We need the straight member between shoulder and elbow of a small robot arm, 20 a year. The two joint axes lie 350 mm apart and parallel. Each joint's fitting offers a round neck of 33.8 mm diameter that is straight from 51 to 78 mm from its axis. In each neck, 68 mm from the axis, are two opposite M3 threads, parallel to the joint axes. Cables run through the necks' 25 mm bores. A long plastic cover lies along the arm's back, square to those threads, on three M2.5 x 4 screws 65, 145 and 225 mm from the shoulder axis. Stretched out level, the arm bends this member with 31 N m at the shoulder and 15 N m at the elbow. It should stay stiff, as a camera hangs 0.5 m beyond the elbow. It works outdoors.

Stiffness counts more than strength here. A drawn 6061-T6 tube of 38 x 2 mm slips over the necks with 0.1 mm all round for epoxy. Its second moment is 36,800 mm⁴; under a mean 23 N m it turns by about 0.0022 rad over its length, which moves the camera by some 1.5 mm. The bending stress is about 16 N/mm², and three times that beside a hole is still harmless.

The tube is 242 mm long, so each neck sits 24 mm deep in it. The necks have no shoulders, so a jig sets the distance between the axes while the glue cures. Two 3.4 mm holes at each end let M3 screws back up the bond; they lie at the tube's sides, where the arm's weight causes least stress. The three M2.5 threads for the cover are cut straight into the 2 mm wall. The wall of a drawn tube may be 0.1 mm over size, which would close the gap for the epoxy, so an end that is tighter than 34 mm is bored out to that, 25 mm deep. Besides this, sawing, cross-drilling and tapping are all the work it needs before it is anodised.

CAD program (CadQuery, mm):

```python
"""Upper arm tube. x runs toward the elbow from the tube's shoulder end, which lies 54 mm from the shoulder axis; the joint axes are parallel to z, and the arm's back faces +y."""

import cadquery as cq

UPPER_ARM = 350
UPPER_D = 38
TUBE_WALL = 2
UPPER_START = 54
UPPER_SCREW = 68
SPINE_SCREW_XS = (11, 91, 171)

UPPER_L = UPPER_ARM - 2 * UPPER_START
inset = UPPER_SCREW - UPPER_START

# screw holes through both walls, near each end
UPPER_HOLES = (
    cq.Workplane("XY")
    .pushPoints([(inset, 0), (UPPER_L - inset, 0)])
    .circle(3.4 / 2)
    .extrude(UPPER_D, both=True)
)

# tapped holes through the back wall only
SPINE_THREADS = (
    cq.Workplane("XZ")
    .pushPoints([(x, 0) for x in SPINE_SCREW_XS])
    .circle(2.5 / 2)
    .extrude(-UPPER_D)
)

result = (
    cq.Workplane("YZ")
    .circle(UPPER_D / 2)
    .circle(UPPER_D / 2 - TUBE_WALL)
    .extrude(UPPER_L)
    .cut(UPPER_HOLES)
    .cut(SPINE_THREADS)
)
```
